Between the welding head's fixed stem and its copper tip we need a tube that slides, so that the tip's distance from the focus can be set by 10 mm either way. Beam and shielding gas pass through it.

Datum: the shoulder where the tip seats, measured upward, at the middle setting. The tip has an M12 × 1 thread, 8 mm long, and is 17 mm across at the shoulder. The stem is 27.97 mm across; its lower end is at 53 mm, and a flange ends the free length at 111 mm. A slit clamp with a 32 mm bore, which also carries the wire guide, sits at 69 to 82 mm. It is the only thing that fixes the setting, and must lock your part on the stem.

Gas should not leak much at the joint. The lower end is close to the weld. 200 a year.

One clamp has to hold the wire guide and lock the slide, so the tube must be thin enough there to be squeezed. I turn it from 6061-T6, 31.97 mm outside with a 28 mm socket: a 2 mm wall. A single 3.3 mm slit runs from 65 mm up to the top and passes under the clamp. Only 0.03 mm of play has to close before the tube grips.

The socket reaches from 43 to 101 mm. At the middle setting that leaves 10 mm below the stem's end and 10 mm under its flange, which is the travel asked for. With the tube fully down, 38 mm still overlap and guide it.

Below the socket the bore narrows to 11 mm, and ends in the tip's M12 × 1 thread, 11 mm deep. Outside, a cone runs down to 17 mm, flush with the tip, and keeps the tube clear of the work.

The model, in CadQuery:

```python
"""Nozzle tube. z runs upward from the mouth of the copper tip; the shoulder where the tip seats is z = 45."""

import cadquery as cq

LEAD_IN = 0.5  # chamfer at seats and spigots
FIT = 0.03  # what a spigot is smaller than its H7 seat

WINDOW_LOW = 172
COLLAR_T = 14
NOZZLE_D, NOZZLE_TOP, NOZZLE_CONE = 32, WINDOW_LOW - COLLAR_T, 88
NOZZLE_TIP, NOZZLE_TIP_D = 45, 17
NOZZLE_BORE, NOZZLE_THROAT = 20, 12
STEM_D, STEM_FLANGE, STEM_END, STEM_TRAVEL = 28, 2, 98, 10
STEM_SLIT, STEM_SLIT_END = 3.3, 110
TUBE_TOP = NOZZLE_TOP - STEM_FLANGE - STEM_TRAVEL
TUBE_SOCKET = [
    (STEM_D / 2 + LEAD_IN, TUBE_TOP),
    (STEM_D / 2, TUBE_TOP - LEAD_IN),
    (STEM_D / 2, STEM_END - STEM_TRAVEL),
    (NOZZLE_BORE / 2, STEM_END - STEM_TRAVEL),
]
NOZZLE_PROFILE = [
    (NOZZLE_TIP_D / 2, NOZZLE_TIP),
    (NOZZLE_D / 2 - FIT / 2, NOZZLE_CONE),
    (NOZZLE_D / 2 - FIT / 2, TUBE_TOP),
    *TUBE_SOCKET,
    (NOZZLE_THROAT / 2 - 0.5, NOZZLE_CONE - 2.7),
    (NOZZLE_THROAT / 2 - 0.5, NOZZLE_TIP + 11),
    (NOZZLE_THROAT / 2, NOZZLE_TIP + 11),
    (NOZZLE_THROAT / 2, NOZZLE_TIP),
]

TUBE_SLIT = (
    cq.Workplane("XZ", origin=(0, NOZZLE_D / 2, (STEM_SLIT_END + TUBE_TOP + 4) / 2))
    .rect(STEM_SLIT, TUBE_TOP + 4 - STEM_SLIT_END)
    .extrude(3)
    .edges("|Y")
    .fillet(1.6)
)

result = (
    cq.Workplane("XZ")
    .polyline(NOZZLE_PROFILE)
    .close()
    .revolve(360, (0, 0, 0), (0, 1, 0))
    .cut(TUBE_SLIT)
)
```
